- The outer half of a 60 mm mecanum wheel whose rollers slant like a left-hand thread. A robot car has two such wheels: 6,000 a year.
- Datum: the axle and the wheel's middle plane, outward positive.
- Nine rollers, 40° apart, have their middles 24.2 mm from the axle and slant at 45°. They are 11.6 mm thick, 8.4 at the ends and 26.4 long, on loose steel pins of 2 x 32 mm. This half holds one end of each pin.
- The rollers must stay in place while the wheel lies open for assembly.
- The inner half is fixed by three 2 mm tapping screws from its side, at 10.3 mm radius.
- A drive hexagon, 7 mm across flats and 8.5 long, ends at +5. A 2 mm screw passes on through the centre.
- A cap 28.8 mm across sits at +6.5. Its back has a moulding mark at 4.9 mm radius, at any turn.
- One roller may carry 7.6 N.
- Keep within 30 mm radius and +18 mm. Moulds have two parts and open straight.

Nine slanted pockets in one piece call for moulding, and a straight-opening mould means that each pocket must open toward the wheel's middle. The material is ABS.

Nine hollow lobes reach 29.2 mm from the axle, 0.8 mm short of the floor, and cover the roller ends. Each pocket leads its pin through a funnel into a seat that is 0.04 mm tight a side, so the rollers stand at their slant while the wheel is open. About 2.5 mm of pin is held: even 7.6 N on one end gives 7.6 / (2 x 2.5) = 1.5 MPa. The rollers have 0.3 mm of play at each end.

A drum joins the lobes to a 1.5 mm floor. Behind it stand a hexagon socket 7.5 mm deep, with 0.1 mm a side, and three screw bosses. These reach 1.2 mm past the middle plane, to locate the other half.

The cap's recess has a ring 0.6 mm deep for the moulding mark. Fillets of 0.8 mm ease the main corners.

The model, in build123d:

```python
"""Outer hub B."""

import math
from functools import cache
from build123d import *

WHEEL_R = 30
ROLLERS, ROLLER_SLANT = 9, 45
ROLLER_R = 5.8
ROLLER_END_R = 4.2
ROLLER_CIRCLE = WHEEL_R - ROLLER_R
CORE_L = 26.4
PIN_D, PIN_L, PIN_PINCH, PIN_LEAD_IN = 2, 32, 0.04, 0.25  # pinch and lead-in of its pockets, a side
MOULD_PLAY, END_PLAY = 0.1, 0.3  # a side in moulded fits; at each end of a roller and of its pin
LOBE_FACE = CORE_L / 2 + END_PLAY
HUB_PARTING, HUB_WALL, HUB_WEB = 7, 1.7, 12.4
LOBE = [(12.5, 0, 0), (14.8, 0.3, 0.15), (16.8, 0.75, 0.55), (21.5, 1, 1), (27.5, 0.88, 0.9), (33, 0.45, 0.3), (40, 0.16, 0), (47, 0.03, 0)]  # angle, share of the tooth, share of the bulge
HUB_RINGS = [  # radius between and on the lobes, height between and on the lobes; the lobes stay 0.8 off the floor
    (24.1, 29.2, HUB_PARTING, HUB_PARTING), (23.9, 29, 9.5, 9.5), (23.6, 28.6, 11.7, 11.9), (23, 27.5, 12.9, 13.8),
    (22, 25.4, 13.5, 15), (20.8, 22.6, 14, 15.1), (19.6, 20.2, 14.4, 14.6), (18.3, 18.3, 14.6, 14.6),
    (17.1, 17.1, 14.3, 14.3), (15.7, 15.7, 13.4, 13.4), (14.2, 14.2, HUB_WEB, HUB_WEB)]
DRUM_R = 16.4
DRUM_BORE_R = 14.9
DRUM_TOP = HUB_WEB - HUB_WALL
HUB_FILLET, BOSS_FILLET = 0.8, 0.4  # half a wall where walls meet, a quarter at the screw bosses' roots
HUB_HOLLOW = [(0, HUB_PARTING - 1), (22.2, HUB_PARTING - 1), (21.6, 11.3), (19.5, 12.6), (DRUM_R + 0.03, 12.2, HUB_FILLET), (DRUM_R, DRUM_TOP), (0, DRUM_TOP)]
CAP_R = 14.4
CAP_SEAT = 6.5
CAP_GATE_R, GATE_ROOM_W, GATE_ROOM_H = 4.9, 2, 0.6  # the cap's gate, and the ring in the hub that takes its vestige
HUB_FLOOR = CAP_SEAT - 1.5
HUB_SCREWS = 3
HUB_SCREW_R = 10.3
HUB_DOWEL = 1.2
COUPLING_AF = 7
COUPLING_HEX = 8.5
COUPLING_CHAMFER = 0.4
DRAFT = 1
UP = (Align.CENTER, Align.CENTER, Align.MIN)


def turned(*profile):
    """A solid of revolution about z through (radius, z) corners. A third number rounds its corner."""
    with BuildPart() as solid:
        with BuildSketch(Plane.XZ) as section:
            Polygon(*[corner[:2] for corner in profile], align=None)
            for radius, z, rounding in (corner for corner in profile if len(corner) == 3):
                fillet(section.vertices().sort_by_distance((radius, z, 0))[0], rounding)
        revolve(axis=Axis.Z)
    return solid.part


def drafted(radius, height):
    return radius - height * math.tan(math.radians(DRAFT))


def roller_place(hand, k=0):
    """Roller k lies along this place's z; hand 1 slants like a right-hand thread."""
    return Rot(0, 0, k * 360 / ROLLERS) * Pos(ROLLER_CIRCLE, 0, 0) * Rot(-hand * ROLLER_SLANT, 0, 0)


@cache
def hub_skin():
    """The face of a hub half with its nine lobes, solid down to the parting plane."""
    rings = []
    for valley, tip, low, high in HUB_RINGS:
        points = [Vector(valley + (tip - valley) * tooth, 0, low + (high - low) * bulge).rotate(Axis.Z, angle + k * 360 / ROLLERS)
                  for k in range(ROLLERS) for angle, tooth, bulge in LOBE]
        rings.append(Wire([Edge.make_spline(points, periodic=True, parameters=list(range(len(points) + 1)))]))
    return Solid.make_loft(rings)


def roller_room():
    """Room for one roller's end, open toward the wheel's middle."""
    with BuildPart() as room:
        for along, radius in ((0, ROLLER_R + 1.2), (LOBE_FACE, ROLLER_END_R + 0.6)):
            with BuildSketch(Plane.XY.offset(along)):
                with BuildLine():
                    ThreePointArc((-radius, 0), (0, -radius), (radius, 0))
                    Polyline((radius, 0), (radius, 9), (-radius, 9), (-radius, 0))
                make_face()
        loft(ruled=True)
    return room.part


def pin_pocket(play):
    """Takes a pin's end from the wheel's middle, through a funnel into a seat with this play a side.
    The outer hub's seats pinch the pins, which stand in them at their slant until the inner hub shuts them in."""
    seat, mouth, floor, end = PIN_D / 2 + play, PIN_D / 2 + PIN_LEAD_IN, PIN_D / 2 + max(play, 0), PIN_L / 2 + END_PLAY
    tip, ramp, flare = PIN_D / 2 - MOULD_PLAY, 4.4, 0.5  # the wall that runs along the mould's pull
    reach = tip + ramp + flare
    funnel = [(0.5, -floor), (seat, -0.5), (seat, 0.3), (mouth, 1.2), (mouth, reach + 1)]
    with BuildPart() as pocket:
        with BuildSketch(Plane.YZ):
            Polygon((reach, LOBE_FACE - 2), (reach, end - ramp), (tip, end), (-PIN_D, end), (-PIN_D, LOBE_FACE - 2), align=None)
        extrude(amount=mouth + 0.1, both=True)
        chamfer(pocket.edges().filter_by(Axis((0, 0, 0), (0, ramp + flare, -ramp))), 0.75)  # keeps the lobe's wall
        with BuildSketch():
            Polygon(*funnel, *[(-x, y) for x, y in funnel[::-1]], align=None)
        extrude(amount=end + 1, mode=Mode.INTERSECT)
    return pocket.part


@cache
def hub_hollows(pin_play):
    """All that the mould's core takes out of the skin."""
    room, pocket = roller_room(), pin_pocket(pin_play)
    with BuildPart() as hollows:
        add(turned(*HUB_HOLLOW))
        with Locations(*[roller_place(1, k) for k in range(ROLLERS)]):
            add(room)
            add(pocket)
        with BuildSketch(Plane.XY.offset(HUB_PARTING - 1)) as coring, PolarLocations(21.7, ROLLERS, 33.5):
            SlotOverall(5.6, 3)  # cores out the lobes
        extrude(coring.sketch, amount=5.1, taper=3)
    return hollows.part


def hub_drum():
    """The drum under the rollers, and the floor of the recess in the hub's face."""
    return turned((0, HUB_FLOOR), (DRUM_BORE_R - 0.1, HUB_FLOOR, HUB_FILLET), (DRUM_BORE_R, 0), (DRUM_R - 0.2, 0), (DRUM_R, DRUM_TOP), (13, 11.5), (0, 11.5))


def hub_boss(root, tip, height, rounding):
    """It stands behind the hub's floor on a rounded root."""
    foot = root + 1.2 * rounding
    return turned((0, HUB_FLOOR - height), (tip, HUB_FLOOR - height), (root, HUB_FLOOR, rounding), (foot, HUB_FLOOR), (foot, CAP_SEAT), (0, CAP_SEAT))


def hub_recess(*middle):
    """The recess in a hub's face, from the (radius, z) corners of its middle outward."""
    return turned(*middle, (CAP_R + 0.1, CAP_SEAT, HUB_FILLET), (CAP_R + 0.25, 16), (0, 16))


def drive_hexagon(height, play=0):
    """The coupling's end, or with play its socket: it hangs from z = 0, with draft and rounded corners."""
    with BuildPart() as hexagon:
        with BuildSketch() as section:
            RegularPolygon(COUPLING_AF / 2 + play, 6, major_radius=False)
        extrude(section.sketch, amount=-height, taper=-0.6)
        fillet(hexagon.edges().filter_by(lambda edge: edge.length > 0.9 * height), HUB_FILLET + play)
    return hexagon.part


@cache
def outer_hub_frame():
    """Drum, floor, hexagon socket and screw bosses behind the outer face."""
    socket = COUPLING_HEX - 1
    with BuildPart() as hexagon:
        add(drive_hexagon(socket, MOULD_PLAY))
        fillet(hexagon.faces().sort_by(Axis.Z)[-1].edges(), COUPLING_CHAMFER)
    with BuildPart() as frame:
        add(hub_drum())
        add(hub_boss(5.4, drafted(5.4, socket), socket, HUB_FILLET))
        with PolarLocations(HUB_SCREW_R, HUB_SCREWS):
            add(hub_boss(2.2, 2.1, HUB_FLOOR + HUB_DOWEL, BOSS_FILLET))
        with Locations((0, 0, HUB_FLOOR)):
            add(hexagon.part, mode=Mode.SUBTRACT)
        with Locations((0, 0, -HUB_DOWEL)), PolarLocations(HUB_SCREW_R, HUB_SCREWS):
            Cone(0.83, 0.76, HUB_FLOOR + HUB_DOWEL + 0.3, align=UP, mode=Mode.SUBTRACT)
    return frame.part


def outer_hub_openings():
    """The cap's seat and the wheel screw's hole, which the mould's cavity forms. A ring over the socket's wall clears the cap's gate at any turn."""
    inner, outer, floor = CAP_GATE_R - GATE_ROOM_W / 2, CAP_GATE_R + GATE_ROOM_W / 2, CAP_SEAT - GATE_ROOM_H
    return hub_recess((0, HUB_FLOOR), (1.2, HUB_FLOOR), (1.2, CAP_SEAT),
                      (inner, CAP_SEAT), (inner + 0.1, floor, BOSS_FILLET), (outer - 0.1, floor, BOSS_FILLET), (outer, CAP_SEAT))


def hub_half(pin_play, frame, openings):
    skin, hollows = hub_skin(), hub_hollows(pin_play)
    with BuildPart() as hub:
        add(skin)
        add(hollows, mode=Mode.SUBTRACT)
        add(frame)
        add(openings, mode=Mode.SUBTRACT)
    return hub.part


@cache
def make_outer_hub_a():
    return hub_half(-PIN_PINCH, outer_hub_frame(), outer_hub_openings())


piece = make_outer_hub_a()

with BuildPart() as twin:
    add(piece)
    mirror(about=Plane.XZ, mode=Mode.REPLACE)

result = twin.part
```
